- This part holds one motor of a camera drone and is the bumper round its 7 inch propeller.
- Datum: motor axis, with +x toward the drone's body. Angles run anticlockwise, seen from below the drone.
- Motor: 27 mm base, four M3 on a 19 mm circle at 45° to x. It may sit on either face. The screw in its shaft end must stay reachable.
- Body: spacers of 6 mm diameter with M3 screws at (96, 0) and at radius 92.7, ±25.6°.
- Guard posts: 5 mm diameter, M3, at radius 95.5 and 80°, 160° and 240°.
- Three motor leads, 2.3 mm thick, run side by side toward the body and are tied down.
- Blades sweep 89 mm radius; the air must pass.
- Thrust: up to 20 N along the axis, for many cycles, plus knocks on the rim.
- Mass: at most 50 g.
- 400 a year, used outdoors in dry weather.

The spoke toward the body decides this ring. If the inboard spoke took all the thrust, 20 N × 87 mm over 7.5 × 4² / 6 = 20 mm³ gives 87 MPa. 7075-T6 yields near 500, which leaves room for many cycles and for knocks. The spoke is 7.5 mm wide, as are the three leads lying on it.

The rim is 5.8 mm wide and 197 mm across, so it stands clear outside the blades. Two more spokes, 6.3 mm wide, complete the support.

Solid, the ring would weigh about 64 g. Channels 3 mm deep under the rim and the outer spokes bring it to about 44 g. They leave 1 mm walls and floor. They stop almost 5 mm short of each screw's centre, so posts and spacers bear on full metal.

It is milled from 4 mm sheet in one set-up, as the channels and holes can all be cut from one side. The 9 mm centre hole gives access to the shaft screw.

The part in CadQuery (millimetres):

```python
"""Mirrored rotor ring. For the four places where the posts go round the other way."""

from math import cos, radians, sin
import cadquery as cq

RING_T = 4
M3_HOLE = 3.2
CAGE_R = 95.5
RING_W = 5.8
SPOKE_W, ROOT_SPOKE_W, SPOKE_BLEND = 6.3, 7.5, 5
SPOKE_ANGLES = (120, 240)  # the two outer spokes
CHANNEL_DEEP, CHANNEL_WALL, CHANNEL_LAND = 3, 1, 4  # lightening under the rim; the channels' round ends are centred so many degrees from each screw and spoke
SPOKE_CHANNEL_R, SPOKE_CHANNEL_L = 66, 42  # under the outer half of the two outer spokes; the root spoke is solid
PAD_D, PAD_HOLE, MOTOR_PCD = 29, 9, 19
POST_ANGLES = (120, 200, 280)
POST_LOBE = 3.6
ROOT_R, ROOT_LOBE = 96, 4.2
STAY_R, STAY_ANGLE, STAY_LOBE = 92.7, 25.6, 4.8  # the two stay screws beside each root


def polar(radius, angle):
    return radius * cos(radians(angle)), radius * sin(radians(angle))


def fillet_corners(sketch, radius):
    """Round the vertices of a sketch at which its outline kinks."""
    sketch.reset().clean()
    ends = [(edge.positionAt(t), edge.tangentAt(t)) for edge in sketch.edges().vals() for t in (0, 1)]

    def kinks(vertex):
        ways = [way for point, way in ends if (point - vertex.Center()).Length < 1e-4]
        return len(ways) == 2 and abs(ways[0].dot(ways[1])) < 0.9999

    return sketch.reset().vertices().filter(kinks).fillet(radius).reset()


MOTOR_SCREWS = [polar(MOTOR_PCD / 2, 45 + 90 * k) for k in range(4)]
RING_STAYS = [polar(STAY_R, side * STAY_ANGLE) for side in (-1, 1)]


def make_rotor_ring():
    """Its channelled side, here on top, faces the ground."""
    lands = sorted({0, STAY_ANGLE, *POST_ANGLES, *SPOKE_ANGLES, 360 - STAY_ANGLE, 360})
    posts = [polar(CAGE_R, angle) for angle in POST_ANGLES]

    plan = (
        cq.Sketch()
        .circle(CAGE_R + RING_W / 2)
        .circle(CAGE_R - RING_W / 2, mode="s")
        .circle(PAD_D / 2)
        .push([(CAGE_R / 2, 0)])
        .rect(CAGE_R, ROOT_SPOKE_W)
        .reset()
        .push([cq.Location((*polar(CAGE_R / 2, angle), 0), (0, 0, 1), angle) for angle in SPOKE_ANGLES])
        .rect(CAGE_R, SPOKE_W)
    )
    plan = fillet_corners(plan, SPOKE_BLEND)
    plan = fillet_corners(plan.push(RING_STAYS).circle(STAY_LOBE), 9)
    plan = plan.push(posts).circle(POST_LOBE).reset().push([(ROOT_R, 0)]).circle(ROOT_LOBE)
    plan = fillet_corners(plan, 4)

    ring = (
        cq.Workplane("XY")
        .placeSketch(plan)
        .extrude(RING_T)
        .faces(">Z")
        .workplane(origin=(0, 0, 0))
        .hole(PAD_HOLE)
        .faces(">Z")
        .workplane(origin=(0, 0, 0))
        .pushPoints([(ROOT_R, 0), *RING_STAYS, *MOTOR_SCREWS, *posts])
        .hole(M3_HOLE)
    )

    channels = cq.Workplane("XY", origin=(0, 0, RING_T))
    outer = CAGE_R + RING_W / 2 - CHANNEL_WALL
    inner = CAGE_R - RING_W / 2 + CHANNEL_WALL
    for start, end in zip(lands, lands[1:]):
        first, middle, last = start + CHANNEL_LAND, (start + end) / 2, end - CHANNEL_LAND
        channels = (
            channels.moveTo(*polar(outer, first))
            .threePointArc(polar(outer, middle), polar(outer, last))
            .tangentArcPoint(polar(inner, last), relative=False)
            .threePointArc(polar(inner, middle), polar(inner, first))
            .tangentArcPoint(polar(outer, first), relative=False)
            .close()
        )
    width = SPOKE_W - 2 * CHANNEL_WALL
    for angle in SPOKE_ANGLES:
        channels = channels.pushPoints([polar(SPOKE_CHANNEL_R, angle)]).slot2D(SPOKE_CHANNEL_L + width, width, angle)
    return ring.cut(channels.extrude(-CHANNEL_DEEP))


result = make_rotor_ring().mirror("XZ")
```
